Between a quadcopter's flat top plate and its strapped battery we need something that stops the battery sliding and keeps it off the screw heads. With the origin at the frame's middle and the tail toward +y, the heads are 5.7 mm across and 1.65 mm high at (±12, −29), (±15.25, 30) and (±16, 76.5) mm, and a 20 mm strap comes up through two openings in the plate whose outer edges lie at x = ±9.6, from y = 38.5 to 65.5. The battery presses with up to 47 N, the motors shake it all the time, and the yearly need is 2,000.

Grip and some give call for rubber, so the pad is EPDM with an adhesive back that holds it to the plate without screws.

Its thickness follows from the screw heads. They stand 1.65 mm high, and a 2.5 mm pad lifts the battery 0.85 mm clear of them. The load hardly squeezes it: 47 N over about 25 cm² is 0.02 MPa.

The outline stays clear of the heads. It ends short of the rear pair, curves round the front pair, and has a notch on each side for those at y = 30. Two windows match the strap's openings, so the strap passes without lifting the pad's edge; further windows save weight.

The outline and all windows are cut in one stroke on a steel-rule die. Such a die is cheap enough for 2,000 pads a year, and its bent rule is happy with the 0.5 mm window corners.

The model, in FreeCAD:

```python
"""Battery pad."""

import math

import FreeCAD as App
import Part
from FreeCAD import Vector

PAD_T = 2.5
STRAP_WINDOW = [(0, 17), (6, 26.8), (0, 41.3)]
SIDE_WINDOWS = [[(4.2, -24.8), (11.9, -19.7), (4.2, -8.3)],
                [(10.8, -9), (10.9, 5.5, 20), (15.3, 16.7), (10.8, 21.5), (4.2, 10.7), (4.2, -1)],
                [(9.6, 38.5), (9.6, 65.5), (4.2, 59.5), (4.2, 47.5)]]
PAD_OUTLINE = [(3, -30.8, 4), (9.5, -24.8, 8), (18.3, -21.7, 4), (20.4, -15, 7), (17.2, -1, 35), (22.6, 15.5, 8), (18.6, 25.6, 1),
               (11.9, 27, 3.2), (11.9, 33.7, 3.2), (16.5, 35.3, 1), (15.5, 42, 20), (15.5, 69, 2.5), (6, 72.3, 4), (0, 69, 2)]
PAD_WINDOW_R = 0.5


def other_side(corners):
    return [(-x, *rest) for x, *rest in reversed(corners)]


def whole(half):
    """A symmetric outline from its +x half."""
    return [*half, *(c for c in other_side(half) if c[0])]


def battery_windows(radius):
    windows = [whole(STRAP_WINDOW), *SIDE_WINDOWS, *map(other_side, SIDE_WINDOWS)]
    return [[(*corner, radius)[:3] for corner in window] for window in windows]


def shape(corners):
    """The face inside a list of corners: each is rounded by its radius, and square where that is 0."""
    points = [Vector(x, y, 0) for x, y, _ in corners]
    bends = []
    for i, point in enumerate(points):
        radius = corners[i][2]
        back = (points[i - 1] - point).normalize()
        ahead = (points[(i + 1) % len(points)] - point).normalize()
        half_angle = back.getAngle(ahead) / 2
        reach = radius / math.tan(half_angle)
        middle = point + (back + ahead).normalize() * (radius / math.sin(half_angle) - radius)
        bends.append((point + back * reach, middle, point + ahead * reach))

    edges = []
    for i, (start, middle, end) in enumerate(bends):
        if corners[i][2]:
            edges.append(Part.Arc(start, middle, end).toShape())
        edges.append(Part.LineSegment(end, bends[(i + 1) % len(bends)][0]).toShape())
    return Part.Face(Part.Wire(edges))


up = Vector(0, 0, PAD_T)
pad = shape(whole(PAD_OUTLINE)).extrude(up)
pad = pad.cut([shape(window).extrude(up) for window in battery_windows(PAD_WINDOW_R)])

result = pad
Part.show(result)
```
